This is the fixed upper member of an airliner's landing gear leg. 40 a year. Heights are from its mouth, offsets from its bore's axis.

- Inside: gland ring 322 mm, 0 to 35; seals and bearing 268 mm, to 215; sliding bearing 260 mm, to 1,440; bulkhead 250 mm, to 1,500.
- Wing pivot line: at 2,425, 200 inboard, rising 2.5° aft. Forward journal 100 mm, shoulder 775 ahead; aft pin 140 mm, entering 220 from 340 behind.
- Brace spindles: 125 mm bushes, 269 out, diagonally inboard, 450 to 670.
- Torsion link: 100 mm bushes, 255 ahead, at 350.
- Retraction actuator: 60 mm bushes, 330 inboard of and 268 above the pivot line.
- Downlock sockets: 44 mm tongues, 220 out, at 1,400, above the spindles.
- Lock actuator fittings near 2,120; door bracket seat at 2,376.
- Fastenings: gland ring, 24 M12 screws on a 296 mm circle; bulkhead, two M16 screws at 1,482; forward journal's end, M36 x 3; aft pin, a 1 3/8 in cross bolt 198 behind.
- Charging valves, 1/2-20: nitrogen at 1,425, oil at 395. Six 18 mm eyes for hose and door brackets.
- Loads: 336 bar; 463 kN on the forward journal; 560 kN braking drag at the ground.

Barrel, neck and trunnion are all hollow and meet at angles, so no single bore could reach them. One cored casting in 42CrMo4 forms them together with the lugs. It is rough-machined, drilled, hardened to 42 HRC, finish-bored and ground on its seats only, and painted.

The neck leans 12.5° to bring the trunnion 200 mm inboard. The barrel is 306 mm outside at its slimmest, a wall of 23 mm. Pressure gives it only 33.6 × 130 / 23 = 190 MPa; the wall is there for bending under braking. Collars thicken it where lugs join.

The forward journal sees 463,000 × 75 / 97,300 = 357 MPa at its shoulder, so it has a 3 mm root radius. Twin ears make the actuator's horn, with pockets to save weight.

A 12 mm hole drains the open neck above the bulkhead. It does not drain the trunnion, whose hollow dips 2.5° forward over the 360 mm ahead of the neck's edge: water up to 360 × sin 2.5° = 16 mm deep would stand there and rust it. A second drain would notch the trunnion where it bends, so sealant fills the dip: about 0.2 litres of two-part polysulphide, poured after painting with the cylinder upright, level with the neck's edge, before the leg is assembled.

The seats need more stock than the 0.4 mm for grinding: that is too little for a casting 2.7 m tall, whose seats can lie several millimetres off, and it would not clean up. So they are cast with 10 mm on them, bored and milled to within 2 mm before hardening, then finish-bored and ground. The model below is the finished casting, without the stock and before the sealant goes in.

CAD program (FreeCAD, mm):

```python
"""Outer cylinder, at its finished sizes."""

import FreeCAD as App
import Part
from FreeCAD import Vector
import math

X, Y, Z = Vector(1, 0, 0), Vector(0, 1, 0), Vector(0, 0, 1)


def shift(x=0, y=0, z=0):
    return App.Placement(Vector(x, y, z), App.Rotation())


def turn(axis, angle):
    return App.Placement(Vector(), App.Rotation(axis, angle))


ALONG_X, ALONG_Y, FLIP = turn(Vector(1, 1, 1), 120), turn(X, -90), turn(X, 180)
PLAY = 0.1
END_PLAY = 0.2
PAD = 3
LEAD = (1, 4)
INCH = 25.4
HOLE_34, HOLE_78, HOLE_1, CROSS_HOLE = 19.5, 22.5, 26, 35.5
VALVE_D = INCH / 2
VALVE_PITCH = INCH / 20
NIPPLE = (8, 1, 5.5)
GREASE_HOLE = 5
AXLE_D = 140
BASE_BUSH = (90, 100, 78, 118, 3)
SPINDLE_BUSH = (110, 125, 55, 146, 5)
BARREL = [(177, 0), (177, 95), (160, 130), (160, 340), (168, 358), (168, 435), (162, 450), (162, 700), (153, 735), (153, 1195),
          (163, 1210), (163, 1265), (153, 1290), (153, 1440), (163, 1452), (163, 1550)]
BORE, SEAT_D, SEAT_TOP, HEAD_D, HEAD_Z, HEAD_H, LEDGE_R = 260, 268, 215, 250, 1440, 60, 95
GLAND_D, GLAND_H, GLAND_R, GLAND_SCREWS = 322, 35, 148, 24
HEAD_LOCK_Z = 1482
CHARGE_Z = 1425
CHARGE_R = 166
OIL_Z = 395
OIL_R = 172
DRAIN_D = 12
NECK_FOOT, NECK_L, NECK_R, NECK_BORE_R, LEAN, CROWN_R, CROWN_H, CROWN_BORE_R = 1525, 922, 130, 100, 12.5, 78, 127, 55
TRUNNION_R, TRUNNION_BORE_R, TRUNNION_RISE, CONE_Y, SHOULDER_Y, AFT_Y, NOSE_D, NOSE_BORE = 107, 76, 2.5, -425, -775, 340, 100, 28
HOUSING_FLANGE = (162, 25)
RACE_W = 100
NOSE_ROOT = 3                                                   # fillet where the nose leaves its shoulder
RETAINER_THREAD = (36, 3, 55)
AFT_PIN_Y, CROSS_Y, CROSS_TILT, CROSS_X = (120, 495), 198, 25, 115
HORN_Y, HORN_T, HORN_EYE, HORN_R, HORN_BORE = (-450, -295), 45, (-330, 268), 52, 60
POST_X, POST_R, POST_TOP, POST_L = -42, 54, 2376, 280
BOSS_U, BOSS_R, BOSS_PAD, BOSS_Z, BOSS_FLANGE = 269, 92, 170, (450, 670), 50
SOCKET_U = 220
SOCKET_Z = 1400
SOCKET_PITCH = 92
SOCKET_TONGUE = 44
FITTING_U = 176
FITTING_S = 628
FITTING_PITCH = 75
FITTING_SWING = (-103, 126)
FITTING_GAP = 40
UPPER_PIN = (-255, 350)
LINK_X = 120
LUG_R = 72
LUG_POCKET = 90
LUG_WAIST = 124
LUG_ROOT, LUG_FLARE = (-50, 346, 440), (-185, 158)              # the lug sweeps out from this y to the sides of the barrel's collar
LUG_X = LINK_X - 2 * BASE_BUSH[4] - END_PLAY


def station(base, azimuth, height):
    """A place on an upright tube: x points out, y up, z along the bolts."""
    return base * turn(Z, azimuth) * shift(0, 0, height) * turn(X, 90)


def radial(azimuth, r, z):
    return turn(Z, azimuth) * shift(r, 0, z) * turn(Y, 90)


def ring_of(r, count, start=0):
    return [turn(Z, start + 360 * k / count) * shift(r) for k in range(count)]


NECK = shift(0, 0, NECK_FOOT) * turn(Y, -LEAN)
HEAD = shift(*(NECK * shift(0, 0, NECK_L)).Base) * turn(X, TRUNNION_RISE)
TRUNNION = HEAD * ALONG_Y
HORN_AXIS = TRUNNION * shift(HORN_EYE[0], -HORN_EYE[1])
CROSS = HEAD * shift(0, CROSS_Y, 0) * turn(Y, 90 - CROSS_TILT)
RACE_Y = SHOULDER_Y - HOUSING_FLANGE[1] - RACE_W / 2
RING_Y = RACE_Y - RACE_W / 2
NOSE_END = RING_Y + 1
BOSSES = [turn(Z, a) * shift(BOSS_U) for a in (-135, 135)]
CHARGE_PORTS, HEAD_LOCKS = [radial(180, CHARGE_R, CHARGE_Z), radial(90, OIL_R, OIL_Z)], (100, 170)  # nitrogen, oil
# a lug is (at, eyes, r, root, plates): plates with a ground pad on each side of each eye
SOCKET_LUGS = [(station(App.Placement(), a, SOCKET_Z) * shift(SOCKET_U), [(0, 0), (0, -SOCKET_PITCH)], 34, [(-85, 48), (-85, -140)],
                [(-SOCKET_TONGUE, -SOCKET_TONGUE / 2), (SOCKET_TONGUE / 2, SOCKET_TONGUE)]) for a in (-135, 135)]
FITTING_LUGS = [(station(NECK, a, FITTING_S) * shift(FITTING_U), [(0, 0), (0, -FITTING_PITCH)], 30, [(-62, 45), (-62, -120)],
                 [(-FITTING_GAP / 2, FITTING_GAP / 2)]) for a in FITTING_SWING]
UPPER_LUG = ALONG_X * shift(*UPPER_PIN)
HOSE_EYES = [(HEAD * shift(x, y, z) * ALONG_X * turn(Y, 180 if x < 0 else 0), 100)
             for x, y, z in ((-29, -250, 175), (29, -250, 175), (-44, 205, 135))]
HOSE_EYES += [(shift(x, y, z) * ALONG_X * turn(Z, 90 if y < 0 else -90), 45)
              for x, y, z in ((30, -178, 1380), (42, -186, 630), (62, 184, 640))]
HOSE_EYE_R, HOSE_EYE_T, HOSE_HOLE = 24, 22, 18


def lug_holes(lug, *sizes):
    at, eyes, _, _, plates = lug
    low, high = plates[0][0], plates[-1][1]
    return [(at * shift(*eye, high + 1), d, high - low + 12, 0) for eye, d in zip(eyes, sizes)]


def grease_ways(nipples):
    """A nipple is its place and the wall under it."""
    return [hole for at, wall in nipples for hole in ((at, GREASE_HOLE, wall + 2, 0), (at, NIPPLE[0], NIPPLE[2] + 2.5, NIPPLE[1]))]


def nipple(eye, azimuth, r, bush, z=0):
    return eye * radial(azimuth, r, z), r - bush[1] / 2


CYLINDER_NIPPLES = [nipple(UPPER_LUG, 135, LUG_WAIST / 2, BASE_BUSH), *[nipple(at, 0, BOSS_PAD / 2, SPINDLE_BUSH, sum(BOSS_Z) / 2) for at in BOSSES]]
NOSE_HOLE = (TRUNNION * shift(0, 0, NOSE_END) * FLIP, RETAINER_THREAD[0], RETAINER_THREAD[2] + 5, RETAINER_THREAD[1])
GLAND_PLACES = ring_of(GLAND_R, GLAND_SCREWS, 180 / GLAND_SCREWS)
# a hole is (at, d, depth, pitch): it runs along -z of its place; a pitch makes it a tapped hole
CYLINDER_HOLES = [
    *[h for lug in SOCKET_LUGS for h in lug_holes(lug, HOLE_1, HOLE_78)],
    *[h for lug in FITTING_LUGS for h in lug_holes(lug, HOLE_34, HOLE_78)],
    *[(at * shift(0, 0, HOSE_EYE_T / 2), HOSE_HOLE, HOSE_EYE_T + 2, 0) for at, _ in HOSE_EYES],
    (CROSS * shift(0, 0, CROSS_X + 1), CROSS_HOLE, 2 * CROSS_X + 4, 0),
    (shift(POST_X, 0, POST_TOP), 24, 38, 3),
    *[(at, VALVE_D, 46, VALVE_PITCH) for at in CHARGE_PORTS],
    (radial(145, 163, HEAD_Z + HEAD_H + DRAIN_D / 4), DRAIN_D, 75, 0),  # drains the open neck over the bulkhead
    *grease_ways(CYLINDER_NIPPLES),
    *[(radial(a, 163, HEAD_LOCK_Z), 16, 46, 2) for a in HEAD_LOCKS],
    *[(shift(0, 0, GLAND_H) * at * FLIP, 12, 28, 1.75) for at in GLAND_PLACES],
    NOSE_HOLE]


def placed(body, at):
    body = body.copy()
    body.Placement = at * body.Placement
    return body


def merged(body):
    """Joins neighbouring faces that lie on one surface."""
    try:
        unify = Part.ShapeUpgrade.UnifySameDomain(body, True, True, True)
        unify.build()
        return unify.shape()
    except AttributeError:
        return body.removeSplitter()


def joined(body, features):
    return merged(body.fuse([solid for feature in features for solid in feature.Solids]))


def carved(body, tools):
    return merged(body.cut([solid for tool in tools for solid in tool.Solids]))


def disc(d, z0, z1, at=App.Placement()):
    return placed(Part.makeCylinder(d / 2, z1 - z0, Vector(0, 0, z0)), at)


def outline(corners):
    """Corners are (x, y) or (x, y, fillet radius); a negative size is a chamfer."""
    points = [Vector(c[0], c[1], 0) for c in corners]
    turns = []
    for k, (corner, point) in enumerate(zip(corners, points)):
        size = corner[2] if len(corner) == 3 else 0
        if not size:
            turns.append([point])
            continue
        back = (points[k - 1] - point).normalize()
        ahead = (points[(k + 1) % len(points)] - point).normalize()
        half = back.getAngle(ahead) / 2
        setback = size / math.tan(half) if size > 0 else -size
        start, end = point + back * setback, point + ahead * setback
        if size > 0:
            middle = point + (back + ahead).normalize() * (size / math.sin(half) - size)
            turns.append([start, middle, end])
        else:
            turns.append([start, end])
    edges = []
    for k, spots in enumerate(turns):
        edges.append(Part.makeLine(turns[k - 1][-1], spots[0]))
        if len(spots) == 3:
            edges.append(Part.Arc(*spots).toShape())
        elif len(spots) == 2:
            edges.append(Part.makeLine(*spots))
    return Part.Face(Part.Wire(edges))


def revolved(corners, at=App.Placement()):
    """Corners are (radius, z) or (radius, z, fillet radius); a negative size is a chamfer."""
    return placed(outline(corners).revolve(Vector(), Y, 360), at * turn(X, 90))


def drilled(hole):
    """A plain hole ends flat in the open; a tapped one has its core drilled three pitches deeper."""
    at, d, depth, pitch = hole
    if not pitch:
        return disc(d, -depth, 1, at)
    core, end = (d - pitch) / 2, depth + 3 * pitch
    return revolved([(0, 1), (d / 2, 1), (d / 2, -depth), (core, -depth), (core, -end), (0, -end - 0.6 * core)], at)


def plate(eyes, r, root, z0, z1, at=App.Placement(), edge=0):
    """A plate that runs from a straight root clockwise round its eyes and back; its edges may be chamfered."""
    rounds = [(root[0], 0), *[(eye, r) for eye in eyes], (root[1], 0)]
    normals = [math.atan2(y1 - y0, x1 - x0) + math.acos((r0 - r1) / math.hypot(x1 - x0, y1 - y0))
               for ((x0, y0), r0), ((x1, y1), r1) in zip(rounds, rounds[1:])]
    first, last = [Vector(x, y, z0) for x, y in root]
    edges, spot = [], first
    for (x, y), a, b in zip(eyes, normals, normals[1:]):
        half = (a - b) % (2 * math.pi) / 2
        start, middle, end = [Vector(x + r * math.cos(t), y + r * math.sin(t), z0) for t in (a, a - half, a - 2 * half)]
        edges += [Part.makeLine(spot, start), Part.Arc(start, middle, end).toShape()]
        spot = end
    edges += [Part.makeLine(spot, last), Part.makeLine(last, first)]
    body = Part.Face(Part.Wire(edges)).extrude(Vector(0, 0, z1 - z0))
    if edge:
        body = body.makeChamfer(edge, [e for e in body.Edges if e.BoundBox.ZLength < 1])
    return placed(body, at)


def lug_body(lug):
    at, eyes, r, root, plates = lug
    bodies = []
    for z0, z1 in plates:
        bodies.append(plate(eyes, r, root, z0 + PAD, z1 - PAD))
        bodies += [disc(2 * r - 2 * PAD, z0, z1, shift(*eye)) for eye in eyes]
    return placed(joined(bodies[0], bodies[1:]), at)


def blend(body, feature, radius):
    """Adds a feature to the body, with a fillet in their seam."""
    old = Part.makeCompound([e for e in body.Edges + feature.Edges if not e.Degenerated])

    def in_seam(edge):
        spots = [Part.Vertex(edge.valueAt(edge.getParameterByLength(t * edge.Length))) for t in (0.3, 0.5, 0.7)]
        return Part.makeCompound(spots).distToShape(old)[0] > 0.01

    body = joined(body, [feature])
    return body.makeFillet(radius, [e for e in body.Edges if not e.Degenerated and in_seam(e)])


def horn():
    (y0, y1), (x, z) = HORN_Y, HORN_EYE
    back, top, front = (Vector(x + HORN_R * math.cos(math.radians(a)), y0, z + HORN_R * math.sin(math.radians(a))) for a in (178, 100, 24))
    foot, brow = Vector(-30, y0, -92), Vector(10, y0, 88)
    profile = Part.Wire([
        Part.Arc(foot, Vector(-286, y0, 5), back).toShape(),
        Part.Arc(back, top, front).toShape(),
        Part.Arc(front, Vector(-186, y0, 158), brow).toShape(),
        Part.makeLine(brow, foot),
    ])
    body = Part.Face(profile).extrude(Vector(0, y1 - y0, 0))
    body = body.makeFillet(8, [e for e in body.Edges if isinstance(e.Curve, Part.Circle)])
    body = carved(body, [disc(290, y0 + HORN_T, y1 - HORN_T, shift(x, 0, z) * ALONG_Y)])
    path = Part.Wire([Part.Arc(Vector(-322, 160, -18), Vector(-262, 72, -18), Vector(-168, 16, -18)).toShape()])
    pocket = Part.Face(path.makeOffset2D(72 / 2).Wires[0]).extrude(Vector(0, 0, 36))
    for y in HORN_Y:                                            # lightening pockets in both flanks
        body = carved(body, [placed(pocket, shift(0, y) * turn(X, 90))])
    width = y1 - y0 - 2 * HORN_T + 10
    for floor, length in ((2, 170), (-65, 125)):                # a pocket between the ears
        pocket = Part.makeBox(length, width, 90, Vector(-length / 2, -width / 2, 0))
        pocket = pocket.makeFillet(22, [e for e in pocket.Edges if e.BoundBox.ZLength > 1])
        body = carved(body, [placed(pocket, turn(Y, 31) * shift(-120 - length / 2, (y0 + y1) / 2, floor))])
    return placed(body, HEAD)


def link_lug():
    """Two round-edged ears that sweep from the upper link's pin into the barrel's collar, with a waist between them."""
    (y, low, high), (knee, wide), side = LUG_ROOT, LUG_FLARE, LUG_X - PAD
    plan = outline([(-side, -400), (side, -400), (side, knee, 100), (wide, y), (-wide, y), (-side, knee, 100)]).extrude(Vector(0, 0, high))
    waist = revolved([(LUG_WAIST / 2, -LUG_POCKET / 2, -5), (125, -LUG_POCKET / 2, 30), (125, LUG_POCKET / 2, 30), (LUG_WAIST / 2, LUG_POCKET / 2, -5)], UPPER_LUG)
    body = merged(plate([UPPER_PIN], LUG_R, [(y, low), (y, high)], -wide, wide, ALONG_X).common(plan))
    body = body.makeFillet(12, [e for e in body.Edges if e.BoundBox.YLength > 1])
    body = joined(body, [disc(2 * LUG_R - 24, -LUG_X, LUG_X, UPPER_LUG)])
    return carved(body, [waist])


def cylinder_body():
    nose, (low, high) = (NOSE_D - PLAY) / 2, BOSS_Z
    body = revolved([(0, NOSE_END), (nose, NOSE_END), (nose, SHOULDER_Y, NOSE_ROOT), (57, SHOULDER_Y), (TRUNNION_R, CONE_Y, 200),
                     (TRUNNION_R, AFT_Y - 55), (TRUNNION_R + 4, AFT_Y - 45), (TRUNNION_R + 4, AFT_Y, -4), (0, AFT_Y)], TRUNNION * turn(Z, 35))
    body = blend(body, revolved([(0, 0), (NECK_R, 0), (NECK_R, NECK_L - 200, 300), (NECK_BORE_R, NECK_L), (0, NECK_L)], NECK * turn(Z, 180)), 60)
    body = blend(body, revolved([(0, NECK_L), (CROWN_R, NECK_L), (CROWN_R, NECK_L + CROWN_H, -3), (0, NECK_L + CROWN_H)], NECK), 15)
    body = blend(body, horn(), 7)
    body = blend(body, revolved([(0, POST_TOP - POST_L), (POST_R, POST_TOP - POST_L, 45), (POST_R, POST_TOP, 4), (0, POST_TOP)], shift(POST_X) * turn(Z, 180)), 10)
    body = carved(body, [Part.makeBox(2 * POST_R, 2 * POST_R, 40, Vector(POST_X - POST_R, -POST_R, POST_TOP))])  # seat of the door bracket
    body = blend(body, revolved([(0, 0), (*BARREL[0], -2), *BARREL[1:-1], (*BARREL[-1], -5), (105, NECK_FOOT + 90), (0, NECK_FOOT + 90)], turn(Z, 20)), 40)
    body = joined(body, [disc(76, -CROSS_X, CROSS_X, CROSS), *[disc(44, -25, 0, at) for at in CHARGE_PORTS]])
    for at, h in HOSE_EYES:
        body = blend(body, plate([(0, 0)], HOSE_EYE_R, [(-38, -h), (38, -h)], -HOSE_EYE_T / 2, HOSE_EYE_T / 2, at), 8)
    body = joined(body, [lug_body(lug) for lug in FITTING_LUGS + SOCKET_LUGS])
    body = joined(body, [link_lug()])
    for at in BOSSES:
        flanges = [plate([(0, 0)], BOSS_R, [(-160, BOSS_R), (-160, -BOSS_R)], z, z + BOSS_FLANGE, at, 4) for z in (low + PAD, high - PAD - BOSS_FLANGE)]
        body = joined(body, flanges)
        body = joined(body, [plate([(0, 0)], BOSS_R - 9, [(-160, 60), (-160, -60)], low + 20, high - 20, at)])
        body = joined(body, [disc(BOSS_PAD, low, high, at)])
    return body


def cylinder_core():
    """The hollow of barrel, neck and trunnion, before sealant fills the dip ahead of the neck."""
    gland, seat, bore, head = GLAND_D / 2 + 2, SEAT_D / 2, BORE / 2, HEAD_D / 2
    top, pin, over = HEAD_Z + HEAD_H, AXLE_D / 2, 2
    barrel = revolved([(0, -over), (gland, -over), (gland, GLAND_H), (seat + LEAD[0], GLAND_H), (seat, GLAND_H + LEAD[1]), (seat, SEAT_TOP),
                       (bore, SEAT_TOP), (bore, HEAD_Z - 8), (head, HEAD_Z), (head, top), (LEDGE_R, top), (LEDGE_R, NECK_FOOT + 35), (0, NECK_FOOT + 35)])
    neck = revolved([(0, 10), (NECK_BORE_R, 10), (NECK_BORE_R, NECK_L - 220), (CROWN_BORE_R, NECK_L - 20), (CROWN_BORE_R, NECK_L + CROWN_H + over), (0, NECK_L + CROWN_H + over)], NECK)
    trunnion = revolved([(0, NOSE_END - over), (NOSE_BORE / 2, NOSE_END - over), (NOSE_BORE / 2, SHOULDER_Y + 30), (TRUNNION_BORE_R, CONE_Y), (TRUNNION_BORE_R, AFT_PIN_Y[0] - 10),
                         (pin, AFT_PIN_Y[0]), (pin, AFT_Y + over), (0, AFT_Y + over)], TRUNNION)
    return joined(barrel, [neck, trunnion])


def cylinder_eyes():
    return [disc(BASE_BUSH[1], -LUG_X, LUG_X, UPPER_LUG), disc(HORN_BORE, *HORN_Y, HORN_AXIS),
            *[disc(SPINDLE_BUSH[1], *BOSS_Z, at) for at in BOSSES]]


result = carved(cylinder_body(), [cylinder_core(), *cylinder_eyes()])
result = carved(result, [drilled(h) for h in CYLINDER_HOLES])
Part.show(result)
```
